The moving part of a pan-tilt camera stands on this piece, which joins two upright arms to the pan spindle. Heights are from the spindle flange's top face, plan from the pan axis.

- Spindle: 18 bore, 62 flange; M3 screws from below at radius 27, at 25°, 155°, 205° and 335°; a 3 mm locating hole at (0, 27)
- Leads pass the centre in a bush for a 14.3 hole
- Arm feet rest at 5.5, with M3 screws from below at (±24, ±44.5). The arms' bearings, at 101.8, must line up across the axis
- Each arm's plate, 35 wide, hangs down to 0.3 at 40 to 42.5 out. A 35 square motor hangs to 0.7, between y = −38.75 and −10.75; its screws' heads hang to 1.7, out to y = −45.55
- Skin parts seat at 25.5, with 2.9 tapping screws from below at (±44.8, ±14.6) and (±34, 0); their inside radius is 58
- A fixed post at 52.5 radius, 6.9 wide, top at −0.6, must stop the turn at ±172° under 5 N m
- 50 N sideways at height 110

Make 4,000 a year.

A floor with towers, seats and a rim in one piece suits die-casting, in A380 with 2.5 mm walls and a 57 mm radius.

Bearing alignment decides the machining. The four arm seats are cast 0.3 proud and milled to one plane. Two reamed 2 mm holes, at opposite corners, take dowels that set the arms across the axis. The 50 N push reaches the arms at their bearings, 96.3 above the feet. It bends mainly one arm, with 4.8 N m at its foot. Its two screws act 4.3 mm from the seats' edge, so each must hold about 560 N.

Six hollow towers reach up to the skin parts, so their screws go in from below, out of sight. A window of 37 x 36 lets the motor and left arm hang within the floor, and a narrow one takes the right arm.

A hollow pilot, 17.88 across, centres the part in the spindle and passes the leads. The stop lug is 6.9 wide and reaches 2.3 down; with the post it fills the arc left past ±172°.

The part in CadQuery (millimetres):

```python
"""Turntable. The pan axis is z, and the spindle flange's top face lies at z = 64.5."""

import math
import cadquery as cq

MOTOR_SIDE = 35
CAST_WALL, CAST_DRAFT, CAST_FILLET = 2.5, 2, 0.8
TURNTABLE_GATE_X = 56.6
SPINDLE_BORE = 18
FLANGE_Z = (60, 64.5)
FLANGE_PCR = 27
YOKE_SCREW_ANGLES = (25, 155, 205, 335)
PAN_RANGE = 170
PAN_STOP_R = 52.5
STOP_OVER = 2
TOWER_Z, COVER_SCREW, SADDLE_SCREW_X = 90, (44.8, 14.6), 34
TURNTABLE_R, TURNTABLE_RIM_Z, FENCE_X = 57, 69.6, 21
ARM_Y = 40
ARM_FOOT_Z = 70
ARM_SCREW = (24, 44.5)
ARM_SEAT_D = 8.6
SEAT_STOCK = 0.3
ARM_DOWEL = (2, 8)
ARM_DOWEL_AT = (29.4, 42.7)
ARM_TOE = 5.4


def tan(angle):
    return math.tan(math.radians(angle))


def polar(r, angle):
    return r * math.cos(math.radians(angle)), r * math.sin(math.radians(angle))


def corners(x, y):
    return [(-x, -y), (x, -y), (x, y), (-x, y)]


TURNTABLE_Z = FLANGE_Z[1]
YOKE_SCREWS = [polar(FLANGE_PCR, a) for a in YOKE_SCREW_ANGLES]
ARM_DOWELS = corners(*ARM_DOWEL_AT)[1::2]
TOWERS = [*corners(*COVER_SCREW), (-SADDLE_SCREW_X, 0), (SADDLE_SCREW_X, 0)]


def turned(*profile):
    """A body of revolution from (radius, height) corners."""
    return cq.Workplane("XZ").polyline(list(profile)).close().revolve(360, (0, 0, 0), (0, 1, 0))


def peg(d, root, tip, draft):
    """A drafted boss or core pin along z, d across at its tip."""
    return turned((0, root), (d / 2 + abs(tip - root) * tan(draft), root), (d / 2, tip), (0, tip))


def oblong(w, h, r, z):
    return cq.Sketch().rect(w, h).vertices().fillet(r).moved(cq.Location(cq.Vector(0, 0, z)))


def block(w, h, r, root, tip, draft):
    """A drafted rib, lug or core, w by h at its tip."""
    grow = abs(tip - root) * tan(draft)
    return (
        cq.Workplane("XY")
        .placeSketch(oblong(w + 2 * grow, h + 2 * grow, r + grow, root), oblong(w, h, r, tip))
        .loft(ruled=True)
    )


def footed(boss, root):
    """A casting's boss or rib with a fillet round its root, which lies at that height."""
    box = boss.val().BoundingBox()
    plate = cq.Workplane("XY", origin=(0, 0, root - 0.5)).box(box.xlen + 6, box.ylen + 6, 1)
    joined = boss.union(plate)
    edges = [edge for face in joined.faces().vals() for wire in face.innerWires() for edge in wire.Edges()]
    return joined.newObject(edges).fillet(CAST_FILLET).cut(plate)


def cast_boss(d, root, tip, draft=CAST_DRAFT):
    return footed(peg(d, root, tip, draft), root)


def cast_rib(w, h, root, tip, draft=CAST_DRAFT):
    return footed(block(w, h, 0.8, root, tip, draft), root)


def placed(body, points):
    """A copy of the body at each point."""
    return cq.Workplane("XY").pushPoints(points).eachpoint(lambda loc: body.val().moved(loc))


def stop_form(root, tip):
    """The pan stop's lug and its post: together they fill the arc that the joint doesn't use."""
    wide = 2 * (PAN_STOP_R - 2) * tan((180 - PAN_RANGE - STOP_OVER) / 2)
    return block(3.6, wide - 0.2, 0.8, root, tip, CAST_DRAFT)


def turntable_casting():
    """The seats of the arms stand SEAT_STOCK proud."""
    low, floor, pilot = TURNTABLE_Z, TURNTABLE_Z + CAST_WALL, SPINDLE_BORE / 2 - 0.06
    table = turned(
        (0, low - 2.5), (pilot - 0.4, low - 2.5), (pilot - 0.08, low - 2), (pilot, low),
        (TURNTABLE_R, low), (TURNTABLE_R - 0.25, TURNTABLE_RIM_Z),
        (TURNTABLE_R - 2.2, TURNTABLE_RIM_Z), (TURNTABLE_R - 2.5, floor), (0, floor),
    )
    table = table.edges(cq.selectors.NearestToPointSelector((0, 0, floor))).fillet(CAST_FILLET)

    # ribs
    table = table.union(placed(cast_rib(2, 2 * ARM_Y - 10, floor, floor + 2), [(-FENCE_X, 0), (FENCE_X, 0)]))
    # fences, whose ends locate the arms
    table = table.union(placed(cast_rib(2.2, 14, floor, ARM_FOOT_Z + 4), corners(FENCE_X, ARM_Y - 7.25)))
    table = table.union(placed(cast_boss(6.4, floor, low + 7), YOKE_SCREWS))
    table = table.union(placed(cast_boss(ARM_TOE - 0.8, floor, ARM_FOOT_Z, 3), ARM_DOWELS))

    arm_screws = corners(*ARM_SCREW)
    table = (
        table.union(placed(cast_boss(10, floor, ARM_FOOT_Z, 3), arm_screws))
        .union(placed(peg(ARM_SEAT_D, ARM_FOOT_Z, ARM_FOOT_Z + SEAT_STOCK, 3), arm_screws))
        .cut(placed(peg(6.2, low, ARM_FOOT_Z - CAST_WALL, 3), arm_screws))
        .cut(placed(peg(3.4, ARM_FOOT_Z - CAST_WALL, ARM_FOOT_Z + SEAT_STOCK, 3), arm_screws))
    )

    # hollow towers for the screws of covers and saddle
    table = (
        table.union(placed(cast_boss(9.6, floor, TOWER_Z, 1.5), TOWERS))
        .cut(placed(peg(6.2, low, TOWER_Z - CAST_WALL, 1.5), TOWERS))
        .cut(placed(peg(3.2, TOWER_Z - CAST_WALL, TOWER_Z, 3), TOWERS))
    )

    # the tilt motor and the left arm hang in this window
    table = table.cut(
        block(MOTOR_SIDE + 2, MOTOR_SIDE + 1, 1.5, floor + 0.1, low, 3).translate((0, -ARM_Y + 11.7, 0))
    )
    table = table.cut(block(MOTOR_SIDE + 2, 7, 1.5, floor + 0.1, low, 3).translate((0, ARM_Y + 1.5, 0)))

    # cable way
    table = table.cut(
        turned(
            (0, low - 2.5), (pilot - 1.6, low - 2.5), (pilot - 1.8, low),
            (pilot - 1.6, floor - 0.6), (pilot - 1, floor), (0, floor),
        )
    )
    table = table.union(peg(2.7, low, low - 2, 3).translate((0, FLANGE_PCR, 0)))
    table = table.union(stop_form(low, low - 2.3).translate((-PAN_STOP_R, 0, 0)))

    # the round edge goes back to a flat, where the gate is trimmed
    gate_flat = cq.Workplane("XY").box(10, 40, 200, centered=(False, True, False))
    return table.cut(gate_flat.translate((TURNTABLE_GATE_X, 0, 0)))


# all four seats are milled to one plane
seats = (
    cq.Workplane("XY", origin=(0, 0, ARM_FOOT_Z))
    .pushPoints(corners(*ARM_SCREW))
    .circle(ARM_SEAT_D / 2 + 0.5)
    .extrude(2 * SEAT_STOCK)
)
table = turntable_casting().cut(seats)

# two dowels set the arms' bearings in line
table = (
    table.copyWorkplane(cq.Workplane("XY", origin=(0, 0, ARM_FOOT_Z)))
    .pushPoints(ARM_DOWELS)
    .hole(ARM_DOWEL[0])
)
table = (
    table.copyWorkplane(cq.Workplane("XY", origin=(0, 0, TURNTABLE_Z + 7)))
    .pushPoints(YOKE_SCREWS)
    .hole(3, 7)
)

result = table
```
